A guiding handle on a robot has a push key that works a small switch on a circuit board inside. Design the key; 2,000 a year are needed. Heights are above the board, positions from the switch's centre, with x pointing to the handle's free end.

- The switch is 1.5 mm high.
- The handle's wall is 2 mm thick. Its inner face is 13.3 mm up at the centre and falls 1 in 6 toward +x.
- The wall's opening is 14.6 mm along x by 10.6 mm, with rounded corners.
- The board is clear over 16 × 12 mm round the switch.
- The key goes in from inside before the board closes the handle. It may not fall out.
- It must return by itself, not press the switch at rest, and be found by a thumb without looking.
- Clean, dry hands; many presses a day.

Button, spring and plunger can be one piece if the material is elastic, so the key is moulded in silicone. That saves a metal spring and its assembly.

The button is 14 × 10 mm, which leaves about 0.3 mm to the opening all round. Its top lies level, 16.5 mm above the board. Since the wall slopes, the key is flush at one end and stands 2.3 mm proud at the other, where the thumb finds it.

A flange 19 × 15 mm and 1.7 mm thick is wider than the opening and keeps the key in. Its upper face is at 11.8 mm, where its outer end just meets the sloping wall.

Four slim legs stand on the board at (±6.5, ±4.5) and give way under the thumb as the return spring. They are 2 mm thick at the foot and widen upward for draft. The plunger in the middle is 4 mm thick and ends 1.7 mm above the board, 0.2 mm clear of the switch.

The model, in FreeCAD:

```python
"""Top key, drawn upside down: z = 0 on the board, and the key rises toward -z. The switch's centre is at x = 66, y = 0."""

import math
import FreeCAD as App
import Part
from FreeCAD import Vector

Z = Vector(0, 0, 1)
DOWN = Vector(0, 0, -1)

KEYPAD_SWITCH = 1.7
GRIP_TOP_KEY = 66
TOP_KEY_FLANGE = -11.8


def polar(r, angle):
    return r * math.cos(math.radians(angle)), r * math.sin(math.radians(angle))


def post(x, y, r, z0, z1, draft):
    """A cone of radius r at z0 that widens toward z1."""
    height = z0 - z1
    return Part.makeCone(r, r + height * math.tan(math.radians(draft)), height, Vector(x, y, z0), DOWN)


def top_key_outline(grow, z):
    corners = []
    for x, y, start in ((5, 3, 0), (-5, 3, 90), (-5, -3, 180), (5, -3, 270)):
        centre = Vector(GRIP_TOP_KEY + x, y, z)
        corners.append([centre + Vector(*polar(2 + grow, start + turn), 0) for turn in (0, 45, 90)])
    edges = []
    for corner, following in zip(corners, corners[1:] + corners[:1]):
        edges += [Part.Arc(*corner).toShape(), Part.LineSegment(corner[2], following[0]).toShape()]
    return Part.Face(Part.Wire(edges))


key = top_key_outline(0, TOP_KEY_FLANGE).extrude(DOWN * 4.7)
flange = top_key_outline(2.5, TOP_KEY_FLANGE).extrude(Z * 1.7)
legs = [post(GRIP_TOP_KEY + x, y, 1, 0, TOP_KEY_FLANGE + 1, 2) for x in (6.5, -6.5) for y in (4.5, -4.5)]  # legs stand on the board as its spring
plunger = post(GRIP_TOP_KEY, 0, 2, -KEYPAD_SWITCH, TOP_KEY_FLANGE + 1, 3)

result = key.multiFuse([flange, plunger] + legs).removeSplitter()
Part.show(result)
```
